Vapour from a boiler at up to 280 °C must rise through this part to two ring jets and a side ejector, while condensed oil returns outside it to the boiler. Users lift it out through a 52.2 mm inlet for washing.

Heights are from the boiler floor:
- Floor pilot: 48.5 mm across, 1.5 mm high; above it a block 47.3 mm across, to 16 mm.
- Heater tube: 12.4 mm, from the front to past the axis, centred at 8 mm.
- Pump bore: 52.93 mm. Oil stands about 21 mm deep.
- Ejector nozzle: to the right at 72 mm. Shank 11.04 mm, shoulder 13 mm across, seated 16 mm from the axis.
- Upper jet piece: rests on top at 123 mm. It has a 31 mm bore for the top 2 mm, then 37 mm down to 113 mm. The second jet's 1 mm ring throat lies at the foot of that bore and needs 113 mm² of vapour flow.
- Cross bar: 35 mm long, 9 mm wide, 1.9 mm thick, top at 54 mm. It pulls up with about 11 N.

A spring presses down with 12.5 N. 1,500 a year.

The foot is a skirt, 51.8 mm outside, so it passes the inlet with 0.2 mm a side. Its 48.8 mm bore fits round the pilot and centres the part within 0.15 mm. The thin gap to the pump wall fills with oil and seals the vapour in. Three 5 mm holes near the foot let oil back, and a 13 mm slot straddles the heater tube, which aims the ejector.

Above the skirt the chimney narrows to 35 mm, which leaves the 1 mm throat inside the 37 mm bore. The last 7.5 mm is a 30.9 mm spigot for the upper piece. Twelve 5 mm ports in it give 236 mm², twice the throat's area, so the throat sets the flow.

A ledge at 54 mm takes the cross bar, and a counterbored 11 mm hole at 72 mm takes the nozzle. A 20° slope on the skirt's top edge guides it out past the inlet.

6061 is light to lift, and quick to turn and drill. Spigot and bore are cut together so that the jets stay concentric.

The part in FreeCAD (millimetres):

```python
"""Lower chimney."""

import math

import FreeCAD as App
import Part
from FreeCAD import Vector

SLIP = 0.1
BODY_Z = 4
FLOOR_T = 3
LEAD_IN = math.tan(math.radians(20))  # where the jet stack passes the flange
FLOOR_Z = BODY_Z + FLOOR_T
HEATER_Z = 15
WELL_D = 12.5
ARM_Z = 79
SKIRT_D, SKIRT_BORE, SKIRT_H = 51.8, 48.8, 53
LEDGE_D, LEDGE_Z = 36, 54
CHIMNEY_D, CHIMNEY_BORE, CHIMNEY_H = 35, 26, 123
SPIGOT_D, SPIGOT_H, SEAT = 31, 7.5, 2
PORT_D, PORT_DOWN, RETURN_Z = 5, 4.7, 4
LOWER_PORTS = 12
RETURN_PORTS = 3
NOZZLE_X = 16
NOZZLE_SEAT = 11
SPOT_D = 14.5
EJECTOR_Z = ARM_Z - FLOOR_Z

X_AXIS = Vector(1, 0, 0)
Z_AXIS = Vector(0, 0, 1)


def section(outside, inside=()):
    """Half section from two (radius, height) contours that both run upward."""
    points = [Vector(r, 0, z) for r, z in [*outside, *reversed(inside)]]
    return Part.Face(Part.makePolygon(points + points[:1]))


def radial(r, z, depth, angles):
    """Port holes in a round wall, reaching depth inward from radius r."""
    hole = Part.makeCylinder(PORT_D / 2, depth + 1, Vector(r - depth, 0, z), X_AXIS)
    return [hole.rotated(Vector(0, 0, 0), Z_AXIS, a) for a in angles]


def spaced(count):
    return [360 / count * (i + 0.5) for i in range(count)]


CHIMNEY_OUT = [(SKIRT_D / 2, 0), (SKIRT_D / 2, SKIRT_H - 2), (SKIRT_D / 2 - 2 * LEAD_IN, SKIRT_H), (CHIMNEY_D / 2, SKIRT_H + 5),
               (CHIMNEY_D / 2, CHIMNEY_H - SPIGOT_H - 1), ((SPIGOT_D - SLIP) / 2, CHIMNEY_H - SPIGOT_H),
               ((SPIGOT_D - SLIP) / 2, CHIMNEY_H - 0.5), (SPIGOT_D / 2 - 0.5, CHIMNEY_H)]
CHIMNEY_IN = [(SKIRT_BORE / 2 + 0.5, 0), (SKIRT_BORE / 2, 0.5), (SKIRT_BORE / 2, LEDGE_Z - 5), (LEDGE_D / 2, LEDGE_Z - SEAT),
              (LEDGE_D / 2, LEDGE_Z), (CHIMNEY_BORE / 2 + 1, LEDGE_Z), (CHIMNEY_BORE / 2, LEDGE_Z + 2), (CHIMNEY_BORE / 2, CHIMNEY_H)]
KEY_SLOT = WELL_D + 0.5

chimney = section(CHIMNEY_OUT, CHIMNEY_IN).revolve(Vector(0, 0, 0), Z_AXIS, 360)

# straddles the heater tube, which aims the ejector
slot_r = KEY_SLOT / 2
slot_z = HEATER_Z - FLOOR_Z
left, right = Vector(-slot_r, 0, slot_z), Vector(slot_r, 0, slot_z)
slot_top = Part.Arc(left, Vector(0, 0, slot_z + slot_r), right).toShape()
slot_sides = Part.makePolygon([right, Vector(slot_r, 0, -slot_z), Vector(-slot_r, 0, -slot_z), left])
slot = Part.Face(Part.Wire([slot_top, *slot_sides.Edges])).extrude(Vector(0, -SKIRT_D, 0))
chimney = chimney.cut(slot)

nozzle = Part.makeCylinder(NOZZLE_SEAT / 2, NOZZLE_X, Vector(2, 0, EJECTOR_Z), X_AXIS)
spot = Part.makeCylinder(SPOT_D / 2, NOZZLE_X, Vector(NOZZLE_X, 0, EJECTOR_Z), X_AXIS)
spot = spot.rotated(Vector(0, 0, EJECTOR_Z), X_AXIS, 90)  # seam to the side, clear of the wall
chimney = chimney.cut(nozzle).cut(spot)

# vapour to the second jet
chimney = chimney.cut(radial(SPIGOT_D / 2, CHIMNEY_H - PORT_DOWN, 4, spaced(LOWER_PORTS)))
# fluid back from the wall
chimney = chimney.cut(radial(SKIRT_D / 2, RETURN_Z, 8, spaced(RETURN_PORTS)))

result = chimney
Part.show(result)
```
